Each folding leg of a drone turns on a pivot that must also hold it by friction at any angle, outdoors; we need 300 a year. Measured from the leg's mid-plane, the leg with its bronze washers reaches 5 mm each way and has a 5 mm bore; the cheeks around it end 9 mm out, one bored 8 mm and the other 5 mm. Outside the 5 mm cheek come a 1 mm washer, four nested disc springs 2.1 mm high in all, and an M5 locknut 6.2 mm high, which together must press the leg onto that cheek with 1,300 N without bending the cheeks inward; a landing adds 1.1 kN across the pivot.

The pin works as axle and tension bolt at once, so it is turned from 420 stainless, then hardened and ground.

Its head is a plain 8 mm cylinder that slides through the larger cheek and presses on the leg's washer. The springs can therefore pull the leg onto the far cheek without squeezing the two cheeks together. The head is 5.5 mm long and stands 1.5 mm proud, with a slot to hold it while the nut is set.

The shank is 25 mm long: 14 mm to the far cheek's outer face and 11 mm for the washer, springs and nut, which leaves about 1.7 mm past the nut. The thread takes only the last 9.5 mm, so both bores bear on smooth shank.

In a landing each cheek takes 570 N about 5.3 mm from the leg's load. Over 12 mm³ that bends the pin to some 250 MPa, and the springs' pull adds about 70, which hardened steel carries well. The thread's crests are ground too, so they pass the 5 mm bores.

CAD program (build123d, mm):

```python
"""Leg screw, along z with its head up; z = 0 is the head's underside, 5 mm above the leg's mid-plane."""

from build123d import *

LEAD_IN = 0.4
PIVOT_D = 5
PIN_PLAY = 0.03
PIN_HEAD, PIN_PROUD, PIN_SLOT = 8, 1.5, 1.5
PIN_TAIL, PIN_THREAD = 11, 9.5  # beyond the far cheek, and its M5 length
CLEVIS_W = 18
TANG_T = 7
LEG_WASHER = (10, 5.1, 1.5)
TANG_FACE = TANG_T / 2 + LEG_WASHER[2]
LOW = (Align.CENTER, Align.CENTER, Align.MIN)
HIGH = (Align.CENTER, Align.CENTER, Align.MAX)


def pin_lengths(face, width):
    """A pivot pin's head and shank, for a limb with its faces at plus and minus face, between cheeks of that width overall."""
    return width / 2 - face + PIN_PROUD, face + width / 2 + PIN_TAIL


LEG_PIN = pin_lengths(TANG_FACE, CLEVIS_W)


def pivot_pin(head, shank):
    with BuildPart() as pin:
        Cylinder((PIN_HEAD - PIN_PLAY) / 2, head, align=LOW)
        chamfer(pin.edges().filter_by(GeomType.CIRCLE), LEAD_IN)
        Cylinder((PIVOT_D - PIN_PLAY) / 2, shank, align=HIGH)
        with Locations((0, 0, -shank)):  # M5 6g, whose crests are ground with the shank and so pass the 5 mm bores
            Cylinder(PIVOT_D / 2, PIN_THREAD, align=LOW)
        chamfer(pin.edges().group_by(Axis.Z)[0], LEAD_IN)
        with Locations((0, 0, head)):  # held by a screwdriver while the nut is set
            Box(PIN_HEAD, PIN_SLOT, PIN_SLOT, align=HIGH, mode=Mode.SUBTRACT)
    return pin.part


result = pivot_pin(*LEG_PIN)
```
